The wrist of a welding robot swings between two fork arms, 78 mm apart, and holds the motor that twists the tool. Datum: where the bend and twist axes cross.

On one side, 36 mm out, is the bend reducer's output: a 14 mm spigot 3 mm high and six M4 threads on 24 mm. On the other, also 36 mm out, a hollow trunnion has a 34 mm pilot and four M3 screws on 42 mm; the motor's cable leaves through it.

The twist motor is 40 mm square, with two flats square to the bend axis, fits a 53.2 mm circle and reaches from 49 mm forward to 56 mm back. At 52 mm forward its adapter has a 54 mm pilot and eight M3 screws on 62 mm. A rear cap has four M3 screws on 60 mm.

The wrist bends ±130°, and the fork's root is 120 mm behind the datum. With the wrist straight, the zero mark on the fork's trunnion arm lies square to both axes from the datum, on the left as seen from behind with the trunnion up. Peak bend torque is 43 N m. Spatter and dust; 120 a year.

Weight here loads every joint behind it, so I choose aluminium. A356 sand-cast round one plain core suits 120 a year, and the rounded outside then costs nothing extra.

The body is 112 mm long and 72 mm wide between its milled sides, 3 mm clear of each fork arm. One 54 mm bore from end to end takes motor, adapter and cap, and leaves 9 mm of wall at the sides.

The bend reducer's screws can only be reached from within. So the 34 mm trunnion bore is carried on across the body and spot-faces the opposite wall, leaving it 8 mm thick. A driver goes in this way before the motor is fitted. At peak torque each of the six M4 screws must hold 43 / (6 × 0.012) = 0.6 kN by friction. With a coefficient of 0.15 that takes 4 kN of clamp. A bare head bears on a ring from 4.5 to 6.5 mm across and would press the wall with 4000 / 17.3 = 231 MPa, while A356 yields at about 200 even when hardened to T6. So the casting is treated to T6, and each screw is of class 12.9, tightened to 6 kN on a hardened washer 9 mm across: 6000 / 47.7 = 126 MPa. The spot face has room for the washers, and the heads stay 3.2 mm clear of the motor's flat.

The core is 6 mm under the finished bore, which leaves 3 mm a side to machine. The M3 threads are blind and sit in solid metal.

The model, in CadQuery:

```python
"""Wrist body."""

import math
import cadquery as cq

PITCH = {3: 0.5, 4: 0.7, 5: 0.8, 6: 1, 8: 1.25, 10: 1.5, 12: 1.75, 16: 2}
TAP_DRILL = {3: 2.5, 4: 3.3, 5: 4.2, 6: 5, 8: 6.8, 10: 8.5, 12: 10.2, 16: 14}
CLEAR = {3: 3.4, 4: 4.5, 5: 5.5, 6: 6.6, 8: 9, 10: 11, 12: 13.5, 16: 17.5}
LEAD_IN = 0.5  # chamfer on turned edges and seats
STOCK = 3  # machining stock on castings
ZERO_MARK = 3  # its diameter and depth
DRAFT = 1.5  # degrees


def ring(count, d, start=0):
    return polar(d, [start + 360 * k / count for k in range(count)])


def polar(d, angles):
    return [(d / 2 * math.cos(math.radians(a)), d / 2 * math.sin(math.radians(a))) for a in angles]


def tap(part, face, spots, m, depth):
    """A blind thread, drilled three pitches deeper."""
    return part.copyWorkplane(face).pushPoints(spots).cboreHole(TAP_DRILL[m], m, depth, depth + 3 * PITCH[m])


def seat(part, face, d, depth=None):
    """A pilot bore with its lead-in."""
    return part.copyWorkplane(face).cskHole(d, d + 2 * LEAD_IN, 90, depth)


def section(x, y0, y1, z0, z1, n, mid):
    """The outline across X at x: y0 to y1 wide at height mid, z0 to z1 high. n: 2 an ellipse, 6 nearly square. Both halves lean in from mid."""
    y, half, edges = (y0 + y1) / 2, (y1 - y0) / 2, []
    for high in (z1 - mid, z0 - mid):
        lean = min(math.tan(math.radians(DRAFT)) * abs(high), 0.6 * half)
        turns = [k * math.pi / 400 for k in range(401)]
        rise = [abs(math.sin(t)) ** (2 / n) if 0 < k < 400 else 0 for k, t in enumerate(turns)]
        fine = [
            cq.Vector(x, y + (half - lean * r) * math.copysign(abs(math.cos(t)) ** (2 / n), math.cos(t)), mid + high * r)
            for t, r in zip(turns, rise)
        ]
        run = [0]
        for a, b in zip(fine, fine[1:]):
            run.append(run[-1] + (b - a).Length)
        spots = [(sum(r <= s for r in run) - 1, s) for s in [run[-1] * k / 12 for k in range(1, 12)]]
        points = [fine[0], *(fine[i] + (fine[i + 1] - fine[i]) * ((s - run[i]) / (run[i + 1] - run[i])) for i, s in spots), fine[-1]]
        ways = [cq.Vector(0, -lean, way * high).normalized() * (run[-1] / 12) for way in (1, -1)]
        edges.append(cq.Edge.makeSpline(points, tangents=ways, parameters=list(range(13)), scale=False))
    return cq.Wire.assembleEdges(edges)


def even(rows, count=20):
    """Rows at even steps, on curves that pass through the given ones and never overshoot them."""
    steps = [math.hypot(b[0] - a[0], max(abs(v - u) for u, v in zip(a[1:5], b[1:5]))) for a, b in zip(rows, rows[1:])]
    rates = [[(v - u) / h for u, v in zip(a, b)] for a, b, h in zip(rows, rows[1:], steps)]
    slopes = [rates[0], *([2 * p * q / (p + q) if p * q > 0 else 0 for p, q in zip(a, b)] for a, b in zip(rates, rates[1:])), rates[-1]]
    out = []
    for i in range(count):
        s, k = i * sum(steps) / (count - 1), 0
        while k < len(steps) - 1 and s > steps[k]:
            s, k = s - steps[k], k + 1
        t, h = s / steps[k], steps[k]
        out.append([
            (1 + 2 * t) * (1 - t) ** 2 * a + t * (1 - t) ** 2 * h * p + t * t * (3 - 2 * t) * b + t * t * (t - 1) * h * q
            for a, b, p, q in zip(rows[k], rows[k + 1], slopes[k], slopes[k + 1])
        ])
    return out


def body(rows, mid=0, count=20):
    """A smooth solid along X through rows (x, y0, y1, z0, z1, n), widest at z = mid."""
    return cq.Workplane(obj=cq.Solid.makeLoft([section(*r, mid) for r in even(rows, count)]))


def taper(depth):
    return abs(depth) * math.tan(math.radians(DRAFT))


def barrel(d, high):
    """A round boss along z, d across at the parting z = 0, drafted both ways."""
    r = d / 2 - taper(high)
    return (
        cq.Workplane("XZ")
        .polyline([(0, -high), (r, -high), (d / 2, 0), (r, high), (0, high)])
        .close()
        .revolve(360, (0, 0, 0), (0, 1, 0))
    )


BEND_OUT_BOLTS = ring(6, 24)
BEND_PILOT = 14
TRUNNION_PILOT = 34
TRUNNION_SCREWS = ring(4, 42, 45)
WRIST_REAR, WRIST_FRONT, WRIST_SIDE, WRIST_BORE, WRIST_SPOT = -60, 52, 36, 54, -28
WRIST_ROWS = [(-63, -36, 36, -35, 35, 2.4), (-35, -42, 42, -35.5, 35.5, 3), (10, -43, 43, -35.5, 35.5, 3), (55, -37, 37, -36, 36, 2.1)]
CAP_SCREWS = ring(4, 60, 45)
TWIST_BOLTS = ring(8, 62, 22.5)

front = cq.Workplane("YZ", origin=(WRIST_FRONT, 0, 0))
rear = cq.Workplane("ZY", origin=(WRIST_REAR, 0, 0))
side = cq.Workplane("XY", origin=(0, 0, WRIST_SIDE))
spot = cq.Workplane("XY", origin=(0, 0, WRIST_SPOT))
mark = cq.Workplane("ZX", origin=(0, 40 + ZERO_MARK, 20))

wrist = body(WRIST_ROWS, count=10).union(barrel(62, WRIST_SIDE + STOCK))
wrist = wrist.intersect(
    cq.Workplane("XY")
    .box(WRIST_FRONT - WRIST_REAR, 120, 2 * WRIST_SIDE)
    .translate(((WRIST_FRONT + WRIST_REAR) / 2, 0, 0))
)
wrist = seat(wrist, front, WRIST_BORE)
wrist = seat(wrist, side, TRUNNION_PILOT, WRIST_SIDE - WRIST_SPOT)  # also lets the driver in
wrist = wrist.copyWorkplane(spot).hole(BEND_PILOT, 10)
wrist = wrist.copyWorkplane(spot).pushPoints(BEND_OUT_BOLTS).hole(CLEAR[4], 10)
wrist = tap(wrist, side, TRUNNION_SCREWS, 3, 7.5)
wrist = tap(wrist, front, TWIST_BOLTS, 3, 11)
wrist = tap(wrist, rear, CAP_SCREWS, 3, 8)
wrist = wrist.copyWorkplane(mark).hole(ZERO_MARK, 2 * ZERO_MARK)

result = wrist
```
